Two of these arms, 400 a year, carry the head of a sputter gun in vacuum and let it tilt to hard stops at 25° each way, with the angle readable. Measured from the pivot axis, the head's clamp block lies at 26 to 38 mm, with a notch 20.1 mm wide and 7 mm deep and two M3 threads 12 mm apart at 32 mm; the fixed arm's round end, 20 mm wide, fills the inner 4 mm of the 7 mm depth, has two 4 mm pegs 1.5 mm high at 6.5 mm radius, square to its length, and bears one mark at 10.3 to 12.8 mm. An M4 screw clamps the joint through a 9 mm washer with 2,500 N, against 0.6 N m of head weight per arm, and a hand's 100 N at 107 mm can put 5.35 N m on each arm's stop.

The stop must take the hand's push. If one peg takes it all, it presses with 5.35 / 0.0065 = 823 N, or 823 / (4 × 1.5) = 137 MPa on the end of its track. 304, from which the arm is milled, yields near 205 MPa and stays bare in vacuum.

At the pivot the inner 4 mm is cut away, which leaves a 3 mm lap outside the fixed arm. If it bears evenly at 7 mm radius, it holds 2,500 × 0.2 × 0.007 = 3.5 N m.

Two arc tracks, 4.2 mm wide and 1.8 mm deep, clear the pegs' tops by 0.3 mm and stop them at 25°. Slots 3 mm wide vent them to the rim. The shoulder runs 0.3 mm outside the other arm's end, and its tips are cut back to 5 mm from the pivot, where they are 1 mm thick instead of sharp.

Eleven ticks at 5° steps lie outside the washer, and 3.2 mm counterbores sink the M3 heads.

The model, in FreeCAD:

```python
"""Front arm."""

import math

import FreeCAD as App
import Part
from FreeCAD import Vector

M3_CLEAR = 3.4
M3_SINK = 6
M3_SINK_DEPTH = 3.2
BLOCK_T = 12
BLOCK_X = 26
ARM_W, ARM_T, ARM_SCREW_PITCH = 20, 7, 12
FRONT_LAP, LAP_GAP, HORN = 3, 0.3, 5
PIVOT_HOLE = 4.1
TILT, TICK_STEP, TICK_L, TICK_DEPTH = 25, 5, 2.5, 0.15
PEG_D = 4
PEG_R = 6.5
TRACK_W = 4.2
TRACK_DEPTH = 1.8
TRACK_VENT = 3
ARM_L = BLOCK_X + BLOCK_T
REAR_LAP = ARM_T - FRONT_LAP
TRACK_ANGLE = TILT - math.degrees((TRACK_W - PEG_D) / 2 / PEG_R)
Z = Vector(0, 0, 1)


def polar(r, angle):
    a = math.radians(angle)
    return Vector(r * math.cos(a), r * math.sin(a), 0)


def make_arm(lap_from, lap_to):
    """An arm from its pivot along +x, outer face at z = ARM_T, cut away between two heights for the other arm."""
    r = ARM_W / 2
    end = Part.Arc(Vector(0, r, 0), Vector(-r, 0, 0), Vector(0, -r, 0)).toShape()
    sides = Part.makePolygon([Vector(0, -r, 0), Vector(ARM_L, -r, 0), Vector(ARM_L, r, 0), Vector(0, r, 0)])
    arm = Part.Face(Part.Wire([end] + sides.Edges)).extrude(Vector(0, 0, ARM_T))

    lap = lap_to - lap_from
    arm = arm.cut(Part.makeCylinder(r + LAP_GAP, lap, Vector(0, 0, lap_from)))
    arm = arm.cut(Part.makeBox(2 * HORN, 2 * ARM_W, lap, Vector(-HORN, -ARM_W, lap_from)))

    x = ARM_L - BLOCK_T / 2
    for y in (-ARM_SCREW_PITCH / 2, ARM_SCREW_PITCH / 2):
        arm = arm.cut(Part.makeCylinder(M3_CLEAR / 2, ARM_T, Vector(x, y, 0)))
        arm = arm.cut(Part.makeCylinder(M3_SINK / 2, M3_SINK_DEPTH, Vector(x, y, ARM_T - M3_SINK_DEPTH)))
    return arm.removeSplitter()


def make_track():
    """A stop peg's track around +x, an arc slot with round ends."""
    a, w = TRACK_ANGLE, TRACK_W / 2
    inner, outer = PEG_R - w, PEG_R + w
    wire = Part.Wire([
        Part.Arc(polar(outer, -a), polar(outer, 0), polar(outer, a)).toShape(),
        Part.Arc(polar(outer, a), polar(PEG_R, a) + polar(w, a + 90), polar(inner, a)).toShape(),
        Part.Arc(polar(inner, a), polar(inner, 0), polar(inner, -a)).toShape(),
        Part.Arc(polar(inner, -a), polar(PEG_R, -a) + polar(w, -a - 90), polar(outer, -a)).toShape(),
    ])
    track = Part.Face(wire).extrude(Vector(0, 0, TRACK_DEPTH))
    return track.translated(Vector(0, 0, REAR_LAP))


def make_tick(start, end):
    """A 90 degree engraved line along x in an arm's outer face."""
    d = TICK_DEPTH
    profile = Part.makePolygon([
        Vector(start, d, ARM_T),
        Vector(start, 0, ARM_T + d),
        Vector(start, -d, ARM_T),
        Vector(start, 0, ARM_T - d),
        Vector(start, d, ARM_T),
    ])
    return Part.Face(profile).extrude(Vector(end - start, 0, 0))


arm = make_arm(0, REAR_LAP)
arm = arm.cut(Part.makeCylinder(PIVOT_HOLE / 2, ARM_T))

# the stop pegs' tracks, vented to the rim
track = make_track()
vent = Part.makeBox(ARM_W / 2, TRACK_VENT, TRACK_DEPTH, Vector(PEG_R, -TRACK_VENT / 2, REAR_LAP))
for angle in (90, 270):
    arm = arm.cut(track.rotated(Vector(), Z, angle))
    arm = arm.cut(vent.rotated(Vector(), Z, angle))

tick = make_tick(ARM_W / 2 - TICK_L, ARM_W / 2 + 1)
for angle in range(180 - TILT, 180 + TILT + 1, TICK_STEP):
    arm = arm.cut(tick.rotated(Vector(), Z, angle))

result = arm.removeSplitter()
Part.show(result)
```
